- Closes the back of the air duct in a wall-hung motor drive, and shields it towards the cabinet panel. It must be earthed and must not burn.
- Datum: centre of the duct's mouth, on the cabinet panel; y up, z away from the panel.
- Duct mouth: 183.4 × 311.4 mm inside, with each corner cut away by a 22.3 mm radius about (±95, ±161).
- It rests against four plastic posts at (±78, ±130), z 5 mm, which take 2.9 mm tapping screws from behind.
- An earthed M4 spacer ends at (−18.5, −142), z 5 mm; its screw also comes from behind.
- Nothing may touch the panel at z 0. Heat sink fins begin at z 6 mm.
- Load: its own weight and air suction only. Indoor air, 40 °C.
- 20,000 pieces a year.

With fins at 6 mm, posts at 5 mm and screw heads behind, there is little depth to spend. A flat 1 mm sheet occupies z 4 to 5. The earth screw's head and washer take 3.2 mm of the 4 mm left, so they clear the panel by 0.8 mm.

Plastic could close the duct but couldn't be earthed. Galvanised steel can, and its bare zinc gives the earth screw a conducting face without scraping off paint. The plate weighs about 0.44 kg.

The outline is 182.6 × 310.6 mm, about 0.35 mm clear of each duct wall, with notched corners that pass the scoops. There are no bends, so one stroke of a compound die pierces and blanks it, and the holes keep their place to the edge. Four 4 mm holes take the tapping screws and one of 4.8 mm the M4 screw. All lie more than 2 mm, twice the thickness, from any edge.

CAD program (OpenSCAD, mm):

```openscad
// Back plate. Here z 0 is its rear face, 4 mm off the cabinet panel; x and y are as in the brief.

$fn = 96;
eps = 0.01;

BODY_W = 188;
BODY_H = 316;
SCOOP_X = 95;
SCOOP_Y = 161;
SCOOP_R = 20;
RIM = 2.3;
M4_HOLE = 4.8;
PLATE_T = 1;
PLATE_HOLE = 4;
PLATE_SCREWS = both(78, [-130, 130]);
EARTH_HEAD_Y = -142;
SPACER_X = -18.5;
CORNER_R = 1;
NOTCH_R = 15;

// Places left and right of the centre line.
function both(x, ys) = [for (y = ys, side = [-1, 1]) [side * x, y]];

// Round holes through the plate.
module holes(places, d) {
    for (p = places)
        translate([p[0], p[1], -eps])
            cylinder(d = d, h = PLATE_T + 2 * eps);
}

// The back plate's outline, notched at the corners.
module plate_outline() {
    gap = RIM + 0.4;
    x = BODY_W / 2 - gap;
    y = BODY_H / 2 - gap;
    notch_x = SCOOP_X - SCOOP_R - gap;
    notch_y = SCOOP_Y - SCOOP_R - gap;

    // outer corners
    offset(r = CORNER_R) offset(delta = -CORNER_R)
        // inner corners of the notches
        offset(r = -NOTCH_R) offset(delta = NOTCH_R)
            union() {
                square([2 * x, 2 * notch_y], center = true);
                square([2 * notch_x, 2 * y], center = true);
            }
}

difference() {
    linear_extrude(PLATE_T) plate_outline();
    holes(PLATE_SCREWS, PLATE_HOLE);
    holes([[SPACER_X, EARTH_HEAD_Y]], M4_HOLE);  // for the spacer that earths it
}
```
